Turning this ring corrects one eye of a pair of binoculars: it turns the eyepiece tube, which screws 0.46 mm in or out over 110° each way.

y in mm behind the barrel's end, which is 31.8 across:
- tube: 17.6 across, with a groove 17 across at y 11.6–15.0; the ring is fixed there once infinity is set, up to 0.9 either way
- fixed neck around the tube: 20 across, to y 10.3
- fixed stop pin: 2 thick, 12 from the axis, to y 3.8
- twist-up eyecup, from y 6.6: its sleeve has a 24.5 bore and two opposite cam slots, 2.3 wide, which need followers at y 13.3; felt tape, 2.6 x 0.8, must drag in the bore
- the other barrel's parts: keep within 19 of the axis

Wet fingers must grip it. It may be forced against the pin with 1 N m. Outdoors, -10 to 50 °C; 60,000 a year.

One moulding can do all of this. I choose ASA, which stands sunlight, and shape it as a stepped cup open to the front, so it leaves the mould in one pull.

The rim is 31.6 mm across and starts 0.6 mm behind the barrel, more than the 0.46 mm of travel. Eighteen ribs, 1 mm high, give grip.

Inside, a curved rib at 12 mm radius leaves the stop pin 110° each way. Forced, its end takes 1000/12 = 83 N, a mean of 20 MPa over at least 1.5 x 2.7 mm of rib. The round pin touches it along a line, where the ASA yields and keeps a mark a few hundredths of a millimetre deep; this shifts the stop by less than 0.5°.

A hub 24.2 mm across reaches back under the eyecup and guides its sleeve; its end steps down to 23.2 mm for the felt. Four inner bosses centre the tube.

Two opposite M2 holes at y 13.3 are drilled and tapped after moulding. Their screws grip the tube's groove, and their plain outer ends are the followers for the cam slots. Adhesive secures the ring after setting.

The part in FreeCAD (millimetres):

```python
"""Dioptre ring.

z = 0 is its front edge, 0.6 mm behind the barrel's end, and z runs back towards the eye.
RING_END and the names in _Y count from a point 84 mm (BARREL_L) in front of the barrel's end.
"""

import math
import FreeCAD as App
import Part
from FreeCAD import Vector

BOND = 0.1
BARREL_L = 84
MOUNT_NECK_D = 20
STOP_PIN_D = 2
STOP_PIN_R = 12
TUBE_D = 17.6
TUBE_Y = 76.5
TUBE_GROOVES = [(14, 6.9, 8.6), (16.05, 11.3, 12.8), (17, 19.1, 22.5)]  # thread relief, O-ring, ring screws (room to set infinity): diameter, from, to
DIOPTRE = 110  # degrees each way, for 3.5 dioptres
RING_R, RING_END, RING_GAP, RING_WALL = 15.8, 90.4, 0.6, 1.5
RING_L = RING_END - BARREL_L - RING_GAP
RING_HUB_D = 24.2
RING_HUB_L = 11.2
RING_SCREW_Y = TUBE_Y + sum(TUBE_GROOVES[2][1:]) / 2
FELT_BORE = 23.2
FELT_W = 2.6
RING_RIBS, RING_RIB_W, RING_RIB_L, RING_RIB_H = 18, 2.8, 3, 1
CUP_TURN = 72
RING_SCREW_ANGLES = (-CUP_TURN / 2, 180 - CUP_TURN / 2)
SCREW_D = 2

O, X, Z = Vector(0, 0, 0), Vector(1, 0, 0), Vector(0, 0, 1)


def tan(degrees):
    return math.tan(math.radians(degrees))


def polar(radius, angle):
    return radius * math.cos(math.radians(angle)), radius * math.sin(math.radians(angle))


def turned(outline, rounds=()):
    """A round body from (diameter, z) corners; rounds are (corner, radius)."""
    points = [Vector(d / 2, 0, z) for d, z in outline]
    body = Part.Face(Part.makePolygon(points + points[:1])).revolve(O, Z, 360)
    for k, radius in rounds:
        edges = [e for e in body.Edges
                 if len(e.Vertexes) == 1 and e.Vertexes[0].Point.distanceToPoint(points[k]) < 1e-5]
        body = body.makeFillet(radius, edges)
    return body


def tapered_block(x, y, height, dx, dy):
    """A block standing on z = 0; x and y are half its widths, and each side leans in by dx or dy at the top."""
    return Part.makeWedge(-x, 0, -y, dy - y, dx - x, x, height, y, y - dy, x - dx).rotated(O, X, 90)


def ring_body(length):
    """A stepped cup, open to the front; its hub clears the fixed neck, guides the eyecup, and holds the tube between four bosses."""
    bore, rim, depth, end = TUBE_D + BOND, 2 * (RING_R - RING_WALL), length - RING_WALL, length + RING_HUB_L
    slope, hub_slope, room = 2 * length * tan(0.6), 2 * RING_HUB_L * tan(0.6), MOUNT_NECK_D + 0.35
    cup = turned([(room, depth), (rim - slope, depth), (rim, 0), (2 * RING_R + slope, 0), (2 * RING_R, length), (RING_HUB_D, length),
                  (RING_HUB_D - hub_slope, end - FELT_W), (FELT_BORE, end - FELT_W), (FELT_BORE, end), (bore, end),
                  (bore, end - RING_WALL), (room - hub_slope, end - RING_WALL)], [(1, 0.5), (4, 0.3), (5, 0.3)])
    boss_l = RING_END + RING_HUB_L - RING_WALL - RING_SCREW_Y + SCREW_D
    draft = boss_l * tan(0.6)
    boss = tapered_block(1.5, SCREW_D, boss_l, draft, draft).rotated(O, X, 180)
    boss = boss.translated(Vector(bore / 2 + 0.5, 0, end - RING_WALL))
    cone = Part.makeCone(bore / 2 + (end - RING_WALL) * tan(0.6), bore / 2, end - RING_WALL)
    boss = boss.cut(cone)
    bosses = [boss.rotated(O, Z, -RING_SCREW_ANGLES[0] + 90 * i) for i in range(4)]
    return cup.multiFuse(bosses).removeSplitter()


def stop_rib(length):
    """A curved rib whose ends meet the stop pin."""
    free = DIOPTRE + math.degrees(math.asin(STOP_PIN_D / 2 / STOP_PIN_R))
    outlines = []
    for z in (0, length):
        grow = z * tan(0.6)
        inner, outer = STOP_PIN_R - RING_WALL / 2 - grow, STOP_PIN_R + RING_WALL / 2 + grow
        x1, y1 = polar(inner, free - 90 - math.degrees(math.asin(grow / inner)))
        x2, y2 = polar(outer, free - 90 - math.degrees(math.asin(grow / outer)))
        a, b, c, d = Vector(x1, y1, z), Vector(x2, y2, z), Vector(-x2, y2, z), Vector(-x1, y1, z)
        outlines.append(Part.Wire([
            Part.LineSegment(a, b).toShape(),
            Part.Arc(b, Vector(0, outer, z), c).toShape(),
            Part.LineSegment(c, d).toShape(),
            Part.Arc(d, Vector(0, inner, z), a).toShape(),
        ]))
    return Part.makeLoft(outlines, True)


def grip_rib():
    """A drafted rib with round corners, standing on z = 0."""
    corner, draft = 0.6, RING_RIB_L * tan(2)
    x, y = RING_RIB_H - corner, RING_RIB_W / 2 - corner
    core = tapered_block(RING_RIB_H, y, RING_RIB_L, draft, 0)
    parts = [tapered_block(x, RING_RIB_W / 2, RING_RIB_L, 0, draft)]
    for cx, cy, angle in ((x, y, 0), (-x, y, 90), (-x, -y, 180), (x, -y, 270)):
        quarter = Part.makeCone(corner, corner - draft, RING_RIB_L, O, Z, 90)
        parts.append(quarter.rotated(O, Z, angle).translated(Vector(cx, cy, 0)))
    rib = core.multiFuse(parts).removeSplitter().Solids[0]
    top = [e for e in rib.Edges if all(abs(v.Z - RING_RIB_L) < 1e-5 for v in e.Vertexes)]
    return rib.makeFillet(0.4, top)


def dioptre_blank():
    body = ring_body(RING_L)
    rib = grip_rib().translated(Vector(RING_R, 0, 0))
    ribs = [rib.rotated(O, Z, 360 / RING_RIBS * i) for i in range(RING_RIBS)]
    return body.multiFuse(ribs).removeSplitter().fuse(stop_rib(RING_L - 1))


ring = dioptre_blank()
front = BARREL_L + RING_GAP

for a in RING_SCREW_ANGLES:
    ring = ring.cut(Part.makeCylinder(SCREW_D / 2, RING_R, Vector(0, 0, RING_SCREW_Y - front), Vector(*polar(1, -a), 0)))

result = ring.removeSplitter()
Part.show(result)
```
